Deck crew steady the fore end of a 570 kg towed body by a hand loop on its starboard side, pushing or pulling with up to 250 N in wet gloves. Measured from the seam between hull and nose (forward positive), the centreline and the floor, the loop can stand on a steel edge plate whose top is at height 566, around 28 mm aft and 524 mm out, and can run along that plate's straight outer edge, 548 mm out, from 38 mm aft to 55 mm forward; the plate is 6.35 mm thick. The hull's side is 485 mm out and rounds inward above height 582, the loop should reach about 240 mm forward beside the nose, and two are needed a year for service in salt spray and under the sea, down to 5,000 m.

A bare hand loop in salt spray should have no paint to chip, so I use 316 tube, polished after welding. At 25.4 mm diameter it fills a gloved hand, and the 3 mm wall leaves enough metal for welding.

One foot stands on the plate. From there the tube rises beside the shoulder, runs forward and down, then returns below and lies against the plate's outer edge. This second end is welded along its length, so the loop is held in two directions and cannot swing on a single foot.

The second end must stay open, so that the sea fills the tube. At 5,000 m, or 510 bar, the bore of a capped tube would bear 212 MPa (von Mises), and annealed 316 yields at about 205 MPa. The low bend lies below this open end and would keep about 20 mL of seawater, which can pit the tube from inside. A 6 mm hole in the underside of the bend, at its lowest point, 111 mm forward of the seam, drains it; it is drilled after bending. The upright keeps about 70 mL more unless the plate is open under it: at depth the trapped air shrinks, the sea spills over the top bend, and the plate closes the foot. I therefore ask the plate's designer for a 6 mm hole in the starboard plate, under the middle of the upright foot, drilled before the loop is welded on.

The worst case is 250 N at the far bend, at most 315 mm from the upright foot. If that foot took it alone, 79 N m over a section modulus of 1,060 mm³ would give 74 MPa. For the second end, the top bend is the worse place: if that end took 250 N from there alone, 70 N m at the drain hole, at most 280 mm from the load, would give 66 MPa in the tube and about three times as much, 198 MPa, at the hole's edge, which is only just below yield.

All five bends have the same 32 mm centre-line radius, so one set of tooling makes them. The radius is tight for this tube, so it is bent over a mandrel to keep it round.

CAD program (build123d, mm):

```python
"""Starboard handle."""

from build123d import *

PLATE_T = 6.35
TUBE_WALL = 3
LIP_Z = 566
EAR_Y, EAR_X = 548, (-140, -38, 55)
HANDLE_D, HANDLE_R = 25.4, 32
HANDLE_FOOT_Y, HANDLE_FOOT_Z = EAR_Y + HANDLE_D / 2, LIP_Z - PLATE_T / 2
HANDLE_CORNERS = [(-28, 524, LIP_Z), (-28, 524, 612), (48, 473, 813), (241, 504, 728), (126, 571, 535), (45, HANDLE_FOOT_Y, HANDLE_FOOT_Z), (EAR_X[1], HANDLE_FOOT_Y, HANDLE_FOOT_Z)]
HANDLE_DRAIN, HANDLE_DRAIN_AT = 6, (111.4, -568.5, 542)  # down from the lowest point of the tube's centre line, in the low bend


def bent_tube(corners, diameter, wall, radius, across=None):
    with BuildPart() as piece:
        with BuildLine() as path:
            FilletPolyline(*corners, radius=radius)
        with BuildSketch(Plane(corners[0], x_dir=across, z_dir=Vector(corners[1]) - Vector(corners[0]))):
            Circle(diameter / 2)
            Circle(diameter / 2 - wall, mode=Mode.SUBTRACT)
        sweep(path=path.wire())
    return piece.part


def handle_corners(side):
    return [(x, side * y, z) for x, y, z in HANDLE_CORNERS]


def make_port_handle():
    return bent_tube(handle_corners(1), HANDLE_D, TUBE_WALL, HANDLE_R)


with BuildPart() as handle:
    add(make_port_handle().mirror(Plane.XZ))
    with Locations(HANDLE_DRAIN_AT):
        Cylinder(HANDLE_DRAIN / 2, HANDLE_D, align=(Align.CENTER, Align.CENTER, Align.MAX), mode=Mode.SUBTRACT)

result = handle.part
```
